Inside a strain-wave gear cup, eight M3 cap screws pull the cup's boss against the output. Their heads need a seat there, and the same part must hold a thin rod that carries the output angle back to a sensor.

Datum: the boss's inner face is z = 0, positive toward the output.

- Boss: 32 mm across, 4.3 mm thick, 16 mm bore, eight 3.5 mm holes on a 24 mm circle. Another part fills its bore from z = 2.3 on.
- Rod: 2.97 mm diameter, on the axis, leaving toward -z. It must run true; its load is only light sensor drag.
- A motor shaft turns on the same axis, with its end at z = -14.

The joint carries 20 N·m at peak, in vacuum, from -35 to +70 °C. Four are needed each year.

A flange covers the whole 32 mm boss, so the eight screw heads press on it evenly. It is 2 mm thick, in stainless steel 303, which takes the pressure under the heads and turns well.

A spigot of 15.97 mm enters the boss's bore by 2 mm. It centres the part and stops 0.3 mm short of its neighbour. On the other side an 8 mm tail runs back 6 mm. Flange, spigot and tail together give the rod a bore 10 mm long, more than three times its diameter, which keeps it straight. The bore is 3 mm, so 0.03 mm is left for adhesive.

The tail clears the screw heads, whose inner edges lie 9.25 mm from the axis, and ends 6 mm before the motor shaft.

It is turned from bar in two chuckings, and the eight 3.4 mm holes are drilled on the mill.

CAD program (build123d, mm):

```python
"""Cup clamp.

The boss's inner face, z = 0 in the brief, lies at z = 35 here (CLAMP_FACE); z is positive toward the output in both.
"""

import math
from build123d import *

LEAD_IN = 0.3
PLAY = 0.03  # off the shaft of a pilot
CLEARANCE = {2: 2.4, 2.5: 2.9, 3: 3.4, 4: 4.5, 6: 6.6}
SENSOR_BEARING = (3, 7, 3)
GEAR_W = 7.5
GEAR_L = 33.5
GEAR_BOSS_D, GEAR_BOSS_T, GEAR_BORE, GEAR_BOSS_PCD, GEAR_BOSS_N = 32, 4.3, 16, 24, 8
GEAR_HUB_OUT = 4.7
GEAR_SEAT = 18
GEAR_BACK = GEAR_SEAT - GEAR_W
GEAR_HUB_END = GEAR_BACK - GEAR_HUB_OUT
GEAR_OUTPUT = GEAR_HUB_END + GEAR_L
CLAMP_FACE = GEAR_OUTPUT - GEAR_BOSS_T
CLAMP_T = 2
SENSOR_D = SENSOR_BEARING[0]
SENSOR_ENDS = (-56, 37)


def polar(radius, angle, y=0):
    return radius * math.cos(math.radians(angle)), y + radius * math.sin(math.radians(angle))


def circle_of(pcd, count, start=0):
    return [polar(pcd / 2, start + k * 360 / count) for k in range(count)]


def stepped(start, *steps):
    """Corners (radius, z) of a turned face from start upward; a step is (diameter, end), a cone (diameter, diameter, end)."""
    corners = []
    for *diameters, end in steps:
        corners += [(diameters[0] / 2, start), (diameters[-1] / 2, end)]
        start = end
    return [c for k, c in enumerate(corners) if not k or c != corners[k - 1]]


def turned_outline(outside, inside=None):
    """The half section of a turned piece, anticlockwise, with a lead-in on each square outer edge."""
    ring = [Vector(c) for c in outside + (inside or [(0, outside[0][1]), (0, outside[-1][1])])[::-1]]
    points = []
    for before, corner, after in zip(ring[-1:] + ring, ring, ring[1:] + ring[:1]):
        come, go = corner - before, after - corner
        sharp = come.normalized().cross(go.normalized()).Z > 0.99 and corner.X > 0 and min(come.length, go.length) > 2.5 * LEAD_IN
        points += [corner - come.normalized() * LEAD_IN, corner + go.normalized() * LEAD_IN] if sharp else [corner]
    return [(round(p.X, 4), round(p.Y, 4)) for p in points]


def half_section(outside, inside=None):
    with BuildSketch(Plane.XZ, mode=Mode.PRIVATE) as section:
        Polygon(*turned_outline(outside, inside), align=None)
    return section.sketch


CUP_CLAMP = (stepped(CLAMP_FACE - 8, (8, CLAMP_FACE - CLAMP_T), (GEAR_BOSS_D, CLAMP_FACE), (GEAR_BORE - PLAY, SENSOR_ENDS[1])), stepped(CLAMP_FACE - 8, (SENSOR_D, SENSOR_ENDS[1])))
CUP_SCREWS = circle_of(GEAR_BOSS_PCD, GEAR_BOSS_N)

with BuildPart() as clamp:
    revolve(half_section(*CUP_CLAMP), Axis.Z)
    with Locations((0, 0, CLAMP_FACE)), Locations(*CUP_SCREWS):
        Hole(CLEARANCE[3] / 2)

result = clamp.part
```
